This part closes the lower end of a work spindle and brings two air supplies into its hollow shaft, which turns at 2,500 rpm. Heights are from the ring clamp's lower face, on which it seats.

- Shaft: 20 mm bore, ending at +49 in a 1 mm deep well. Release air, 6 bar, enters the well. Purge air, 3 bar, enters a cross hole at +38, between two rotary seals at +33 and +43 (groove root 15.1, width 2.2).
- A 4 x 25 mm proximity switch looks up into the well.
- An encoder reader, 22 mm bore, 48 mm outside and 5.5 mm thick, lies on the seat; its lead leaves at 275°. The encoder's ring, also of 22 mm bore, turns with the shaft 1 mm above it.
- Housing, 156 mm across: M5 screws on a 144 mm circle at 27.5°, 72.5°, 117.5°, 207.5°, 252.5° and 297.5°; 5 mm pins at 162.5° and 342.5°.
- M8 air fittings point outward at 50° (release) and 140° (purge).
- A fixed face lies 15 mm below; stay 3 mm clear.

Make 125 a year, for oily surroundings.

Plate and pintle are turned in one piece from 6061, so the seals' seats run true to the plate. The plate is 11 mm thick, which leaves 4 mm to the fixed face below. Radial drillings in its mid-plane take the M8 fittings with 1.5 mm of metal above and below, and each runs midway between two fixing holes.

The pintle is 19.7 mm across, 0.15 mm clear of the shaft all round, and ends flush with the well's floor. Three 4.2 mm ways rise in it on a 4 mm radius: release air, purge air and the switch with its lead. They leave at least 1 mm to the seal grooves. A set screw plugs the purge way's top, and a 3.5 mm side hole lets that air out into a groove at +38.

A 22 mm step centres the encoder reader. Screw heads sink 6 mm, so none stands out below. The surface stays bare, as 6061 withstands the oil.

The part in CadQuery (millimetres):

```python
"""Spindle cover. Its z = 0 lies 83 mm above the ring clamp's lower face, so that the brief's +49 is z = -34 here."""

import math
import cadquery as cq

UP = (0, 0, 1)


def polar(r, angle, z):
    return (r * math.cos(math.radians(angle)), r * math.sin(math.radians(angle)), z)


def ring(d, count, start=0):
    return [polar(d / 2, start + 360 * k / count, 0)[:2] for k in range(count)]


CLEAR, SINK = 5.5, 10
BARREL_D = 156
POT_FLOOR = -33
BOTTOM_TOP = -83
SCALE_D = 22
READER_TOP = -77.5
BOTTOM_Z, PINTLE_D, PINTLE_TOP = -94, 20, POT_FLOOR - 1  # this cover's pintle brings two air ways and the proximity switch into the shaft
PINTLE_SEAL, PINTLE_SEALS_Z, PURGE_Z = (15.1, 2.2), (-50, -40), -45  # a seal's bore and width; the purge air passes between the two
RELEASE_TURN, PURGE_TURN, PORT_Z, PORT_THREAD, PORT_DEEP, PORT_WAY = 50, 140, -88.5, 8, 9, 6.8
PINTLE_WAY, PINTLE_WAYS_R, PLUG_DEEP, PURGE_OUTLET_D = 4.2, 4, 6.5, 3.5  # a set screw plugs the end of the purge way
LEAD_TURN = 275
READER_LEAD_R = 17
READER_LEAD_D = 6
BARREL_HOLES = ring(144, 8, 27.5)
BARREL_SCREWS, BOTTOM_SCREWS, BOTTOM_DOWELS = BARREL_HOLES[::2], BARREL_HOLES[1::4], BARREL_HOLES[3::4]  # four go on through the housing into the table above; two, with two dowels, hold clamp and cover on the housing
BOTTOM_DOWEL = 5
DRILL_POINT = 0.3  # height of the drill's point, as a share of its diameter


def drill(point, way, d, depth, tip=0):
    """The tool for a hole from a point on a face that looks along way."""
    profile = [(0, 0), (d / 2, 0), (d / 2, -depth), (0, -depth - tip * d)]
    tool = cq.Workplane("XZ").polyline(profile).close().revolve(360, (0, 0, 0), (0, 1, 0))
    return tool.val().moved(cq.Plane(origin=point, normal=way).location)


def radial_drill(point, d, depth, tip=0):
    return drill(point, (point[0], point[1], 0), d, depth, tip)


BOTTOM_SIDE = [(PINTLE_D - 1.3, PINTLE_TOP), (PINTLE_D - 0.3, PINTLE_TOP - 0.5), (PINTLE_D - 0.3, READER_TOP), (SCALE_D - 0.06, READER_TOP - 1), (SCALE_D - 0.06, BOTTOM_TOP),
               (BARREL_D, BOTTOM_TOP), (BARREL_D, BOTTOM_Z)]
PINTLE_GROOVES = [(PINTLE_SEAL[0], z - PINTLE_SEAL[1] / 2, z + PINTLE_SEAL[1] / 2) for z in PINTLE_SEALS_Z] + [(PINTLE_D - 4, PURGE_Z - 2, PURGE_Z + 2)]
PINTLE_WAYS = [polar(PINTLE_WAYS_R, turn, PINTLE_TOP) for turn in (RELEASE_TURN, PURGE_TURN, LEAD_TURN)]
AIR_PORTS, PURGE_OUTLET = [polar(BARREL_D / 2, turn, PORT_Z) for turn in (RELEASE_TURN, PURGE_TURN)], polar(PINTLE_D / 2, PURGE_TURN, PURGE_Z)
LEAD_PORT, READER_LEAD, PORT_WAY_DEEP = polar(BARREL_D / 2, LEAD_TURN, PORT_Z), polar(READER_LEAD_R, LEAD_TURN, BOTTOM_TOP), BARREL_D / 2 - PINTLE_WAYS_R - 1

profile = [(d / 2, z) for d, z in [(0, PINTLE_TOP), *BOTTOM_SIDE, (0, BOTTOM_Z)]]
cover = cq.Workplane("XZ").polyline(profile).close().revolve(360, (0, 0, 0), (0, 1, 0))

for d, z0, z1 in PINTLE_GROOVES:
    cover = cover.cut(cq.Workplane("XY", origin=(0, 0, z0)).circle(d / 2 + 6).circle(d / 2).extrude(z1 - z0))

for point in PINTLE_WAYS:
    cover = cover.cut(drill(point, UP, PINTLE_WAY, PINTLE_TOP - PORT_Z, DRILL_POINT))
cover = cover.cut(drill(PINTLE_WAYS[1], UP, 5, PLUG_DEEP))
cover = cover.cut(drill(READER_LEAD, UP, READER_LEAD_D, BOTTOM_TOP - PORT_Z, DRILL_POINT))
cover = cover.cut(radial_drill(PURGE_OUTLET, PURGE_OUTLET_D, PINTLE_D / 2 - PINTLE_WAYS_R))
for point in AIR_PORTS:
    cover = cover.cut(radial_drill(point, PORT_THREAD, PORT_DEEP))
for point in AIR_PORTS + [LEAD_PORT]:
    cover = cover.cut(radial_drill(point, PORT_WAY, PORT_WAY_DEEP, DRILL_POINT))

result = (
    cover.copyWorkplane(cq.Workplane("XY", origin=(0, 0, BOTTOM_Z)))
    .pushPoints(BARREL_SCREWS + BOTTOM_SCREWS)
    .circle(SINK / 2)
    .cutBlind(6)
    .pushPoints(BARREL_SCREWS + BOTTOM_SCREWS)
    .circle(CLEAR / 2)
    .cutBlind(BOTTOM_TOP - BOTTOM_Z)
    .pushPoints(BOTTOM_DOWELS)
    .circle(BOTTOM_DOWEL / 2)
    .cutBlind(BOTTOM_TOP - BOTTOM_Z)
)
```
